The underside of each motor pod on a spray drone is open and needs a cover that also carries the motor's speed controller and takes away its heat. The pod is 96 mm across, with M3 threads on a 43.5 mm radius at 45° to the arm; the controller, 64 x 36 x 16 mm and 62 g, lies flat on the cover with its long side along the arm and its middle 6 mm outboard. The motor above draws cooling air up through the pod, water that gets in must run out again, landings reach 3 g, and 900 covers a year are needed.

The controller weighs 62 g, under 2 N at 3 g, so the cover is chosen for heat and not for strength. I use 1 mm 5052 sheet, laser cut and anodised: it conducts well, resists spray and lies flat against the controller, which is glued to it.

It is a plain 96 mm disc with four 3.4 mm screw holes, each with 2.8 mm of metal outside it. Three slots on each side of the controller let air in and water out. They are 4 mm wide and 50, 40 and 26 mm long, shorter toward the rim to stay inside the round pod and clear of the screws. Together they open about 9 cm². The nearest slots start 21 mm from the middle line, 3 mm clear of the controller's edge, so glue doesn't close them.

The model, in build123d:

```python
"""Pod cover."""

import math
from build123d import *

CLEAR = {3: 3.4, 4: 4.5, 5: 5.5, 6: 6.6}
POD_D = 96
POD_LOBE_R = 43.5
COVER_T = 1
COVER_SLOT_W, COVER_SLOTS = 4, ((23, 50), (30, 40), (37, 26))  # off the axis, and length; air comes in and water runs out


def polar(radius, angle, across=0):
    """A point at a radius and angle, moved anticlockwise across that line."""
    c, s = math.cos(math.radians(angle)), math.sin(math.radians(angle))
    return (radius * c - across * s, radius * s + across * c)


def pod_lobes():
    return [polar(POD_LOBE_R, 45 + 90 * k) for k in range(4)]


with BuildPart() as cover:
    with BuildSketch():
        Circle(POD_D / 2)
        with Locations(*pod_lobes()):
            Circle(CLEAR[3] / 2, mode=Mode.SUBTRACT)
        for y, length in COVER_SLOTS:
            with GridLocations(0, 2 * y, 1, 2):
                SlotOverall(length, COVER_SLOT_W, mode=Mode.SUBTRACT)
    extrude(amount=COVER_T)

result = cover.part
```
